In the base of a robot arm, a sleeved cable harness rolls back and forth in a ring-shaped well while the arm turns through 340°. The well's outer wall is rough cast iron and would wear the sleeve through. Give the wall a smooth face.

Heights are from the underside of the foot, angles are round the turning axis. The wall is a plain cylinder of 135 mm radius, from the floor at 17 to the rim at 179, with a 4 mm radius in the floor corner. A cast bridge 22 mm wide crosses the well at 90°, centred 106 up, and it is there before your piece goes in from above. The harness enters through a window from 153° to 188°, between heights 22 and 80. Take no more than 2 mm of the well's 50 mm width. Some coolant gets in. We need 300 a year.

The wall needs a slippery skin that coolant doesn't harm and that takes little width. PET sheet 1 mm thick does this. It is laser-cut flat, about 838 mm long, then rolled warm to lie against the 135 mm radius. A moulded ring would need a tool that 300 a year don't repay.

The strip covers 344° up to height 125, and 357° above. The 16° gap below lets the liner drop past the bridge from above. At this radius the gap is 37 mm wide, which leaves over 7 mm on each side of the 22 mm bridge. At full height, such a gap would also leave the iron bare above the bridge, where the harness passes at a height of about 166 when the arm turns far to one side. So both ends of the strip run on by 15 mm above height 125. That narrows the gap there to 7 mm, too little for the harness to reach the iron, and the liner still drops into place, as the bridge's top is at 117. The harness slides across these two ends, so their inner edges are rounded with a scraper before the strip is rolled.

The foot is at height 22, clear of the floor corner's radius, which ends at 21. Nothing stands under it, so the liner is glued to the wall, with a glue that bonds PET to iron and bears coolant. Loose, it could turn by over 7 mm before the bridge stopped it, and the notch's edge would come into the window. The top is at 177, 2 mm below the rim. A notch from 150° to 191°, up to height 84, keeps the plastic edge 4 mm or more outside the window, so the harness doesn't rub on it. Above the notch the strip runs on in one piece.

CAD program (CadQuery, mm):

```python
"""Wall liner. Keeps the harness off the well's rough outer wall"""

import cadquery as cq

FOOT_T = 17
DRUM_INSIDE_R = 135
DRUM_TOP = 179
LINER_T = 1

WALL_LINER = (91.5, 448.5)  # inner edges of both ends rounded by hand, as the harness slides across them
LINER_NOTCH = (150, 191)
BRIDGE_GAP, GAP_TOP = (82, 98), 125  # passes the bridge; above it the strip's ends run on
LINER_R, LINER_Z = DRUM_INSIDE_R - LINER_T, (FOOT_T + 5, 84, DRUM_TOP - 2)  # foot, top of the notch at the window, top

foot, notch, top = LINER_Z


def strip(span, high):
    """A strip along the drum's wall from the liner's foot up to high, between the two angles of span."""
    start, end = span
    return (
        cq.Workplane("XZ")
        .moveTo(LINER_R, foot)
        .rect(LINER_T, high - foot, centered=False)
        .revolve(end - start, (0, 0, 0), (0, 1, 0))
        .rotate((0, 0, 0), (0, 0, 1), start)
    )


result = (
    strip(WALL_LINER, top)
    .cut(strip(LINER_NOTCH, notch))
    .cut(strip(BRIDGE_GAP, GAP_TOP))
)
```
